An antenna 74 mm tall stands on the flat roof of a clear plastic dome, and its 20 mm metal foot would press hard on the 1.5 mm sheet when its nut is tightened or the antenna is knocked. The part between them fits round the foot's M12 shank, which passes a 12.3 mm hole in the roof; it also has to cover a 3.3 mm hole whose centre is 13.5 mm from that axis. The shank is 18 mm long and needs 14 mm for roof, hub, lower washer and nut, the roof is flat to a radius of 58 mm and is held from below by the hub's boss, 20 mm across with a 12.3 mm bore, and the yearly need is 50.

The foot alone would bear on 195 mm² of thin sheet. A washer 34 mm across touches 790 mm², four times as much, and so spreads the push of a knock. It spreads the nut's pull only a little, because the hub's boss under the roof is just 20 mm across. At 2 N m, the most that the nut should get, the pull is about 2 / (0.2 × 0.012) = 830 N, or 4.3 MPa on 195 mm², under a tenth of the 50 MPa or so at which the dome's PETG yields. The washer also reaches 1.8 mm past the far edge of the small hole, so that hole is covered against dust and out of sight.

ABS is softer than the metal foot and doesn't scratch the dome. At 2.5 mm it is stiff enough to spread a knock's load beyond the foot, and it leaves 1.5 mm of the shank's thread to spare below the nut.

The bore is 12.3 mm, the same as the roof's, so the shank centres the washer. It is a plain ring cut from sheet with a router, not by laser, under which ABS melts and gives off poisonous fumes.

The part in CadQuery (millimetres):

```python
"""Antenna washer."""

import cadquery as cq

TOP_WASHER_D, TOP_WASHER_T = 34, 2.5
THREAD_FREE = 12.3

outside = TOP_WASHER_D
inside = THREAD_FREE
t = TOP_WASHER_T

result = cq.Workplane("XY").circle(outside / 2).circle(inside / 2).extrude(t)
```
